A press ram has to be joined to a ball carriage that guides it, and its downward travel must end on a fixed bolt. Take the ram's flat back as depth zero and the carriage's lower screws as height zero. The carriage's face lies 23.5 mm behind; it is 44 mm wide with a reference side, has four M5 threads 32 across and 36 high, and ends 20.8 mm below zero. The ram is held by two M4 screws at heights 9 and 28 and located by two 6 mm dowels at 18.5 and 38.5. The stop bolt's head meets this part 29.5 mm behind and 30.5 mm below zero, in front of a rail whose face lies 36 mm behind. Below the ram, tool sleeves up to 28 mm in diameter, centred 7 mm in front of the flat, must pass. If thick sheet gives way suddenly, 2,600 N lands on the bolt. The surrounding housing leaves 54 mm of width; 1,000 a year.

The part travels with the ram on every stroke, so it is 6061, milled and anodised. The block is 49 x 23.5 x 56 mm.

A 3 mm lip goes against the carriage's reference side and squares the slide before the four M5 screws are tightened. Their heads sink 9 mm, below the ram's seat. The dowels are tight here and sliding in the ram, so the ram comes off without them.

The stop lies below the carriage, so an 18 mm wide tail runs down and ends in a heel that reaches back under it. The tail starts 9 mm behind the ram's flat, 2 mm clear of a 28 mm sleeve.

The heel is 8.5 mm high. With the bolt 6 mm behind the tail, it bears 2,600 × 6 / 217 = 72 MPa, well within 6061-T6. Radii of 7 mm join the tail's sides to the block.

The model, in CadQuery:

```python
"""Slide. y = 0 is the ram's flat; z = 0 is the block's underside, 8 mm below the carriage's lower screws."""

import cadquery as cq

STROKE = 25
PITCH = {4: 0.7, 5: 0.8, 6: 1, 8: 1.25, 10: 1.5, 16: 1.5}  # M16 is a fine thread
CLEAR = {4: (4.5, 8.5), 5: (5.5, 10), 6: (6.6, 11), 8: (9, 15)}  # clearance hole, counterbore
BASE_H = 33
FEET_OUT = 2  # the base stands clear of the bench
BASE_TOP = FEET_OUT + BASE_H
DIE_H = 10
DIE_LAND = 1
DIE_ENTRY = DIE_LAND + 0.5  # the punch pushes each disc out of the land
PUNCH_L = 22.5
GUIDE_H = 30
BLOCK_W = 44
BLOCK_ACROSS = 32
BLOCK_ALONG = 36
COLUMN_Y = 59
SEAT_DEPTH = 1.5
DOWEL_D = 6
DOWEL_IN = 14
DOWEL_TIGHT = DOWEL_D - 0.02
RAM_SCREW_ZS = (22.5, 41.5)
RAM_Z = BASE_TOP + DIE_H - DIE_ENTRY + STROKE + PUNCH_L
SEAT_FLAT = 7
RAM_TAP = 10
RAM_DOWEL_ZS = (32, 52)
SLIDE_W, SLIDE_H, SLIDE_Z, SLIDE_EDGE, SLIDE_SINK, SLIDE_HOLE_Z = 49, 56, 96.5, 2, 9, 8
SLIDE_T = COLUMN_Y + SEAT_DEPTH - GUIDE_H - SEAT_FLAT
LIP_H = 3  # the shoulder that is set against the carriage's reference side
TAIL_W, TAIL_L, TAIL_STEP, TAIL_R = 18, 22.5, 9, 7  # clears the sleeve of a 24 mm punch
HEEL_T, HEEL_H, HEEL_R = 34.5, 8.5, 2  # lands on the depth stop
BLOCK_SCREWS = [(x * BLOCK_ACROSS / 2, SLIDE_HOLE_Z + i * BLOCK_ALONG) for x in (-1, 1) for i in (0, 1)]


def tapped(body, points, d, depth):
    """A blind thread, drilled three pitches deeper."""
    return (
        body.pushPoints(points).hole(d, depth)
        .pushPoints(points).hole(round(d - PITCH[d], 1), depth + 3 * PITCH[d])
    )


def counterbored(body, points, d, depth):
    return body.pushPoints(points).cboreHole(CLEAR[d][0], CLEAR[d][1], depth)


lip = (
    cq.Workplane("XY", origin=(-SLIDE_W / 2, SLIDE_T, 0))
    .box((SLIDE_W - BLOCK_W) / 2, LIP_H, SLIDE_H, centered=False)
)

tail = (
    cq.Workplane("YZ")
    .moveTo(TAIL_STEP, 0)
    .lineTo(TAIL_STEP, -TAIL_L)
    .lineTo(HEEL_T, -TAIL_L)
    .lineTo(HEEL_T, HEEL_H - TAIL_L)
    .lineTo(SLIDE_T + HEEL_R, HEEL_H - TAIL_L)
    .tangentArcPoint((SLIDE_T, HEEL_H - TAIL_L + HEEL_R), relative=False)
    .lineTo(SLIDE_T, 0)
    .close()
    .extrude(TAIL_W / 2, both=True)
)

slide = (
    cq.Workplane("XY")
    .box(SLIDE_W, SLIDE_T, SLIDE_H, centered=(True, False, False))
    .edges("|Z and <Y")
    .chamfer(SLIDE_EDGE)
    .union(lip)
    .union(tail)
    .edges("|Y")
    .edges(cq.selectors.BoxSelector((-TAIL_W, 0, -1), (TAIL_W, SLIDE_T, 1)))
    .fillet(TAIL_R)
)

# the holes go in from the front
slide = slide.copyWorkplane(cq.Workplane("XZ"))
slide = counterbored(slide, BLOCK_SCREWS, 5, SLIDE_SINK)
slide = tapped(slide, [(0, RAM_Z + z - SLIDE_Z) for z in RAM_SCREW_ZS], 4, RAM_TAP)
slide = slide.pushPoints([(0, RAM_Z + z - SLIDE_Z) for z in RAM_DOWEL_ZS]).hole(DOWEL_TIGHT, DOWEL_IN + 2)

result = slide
```
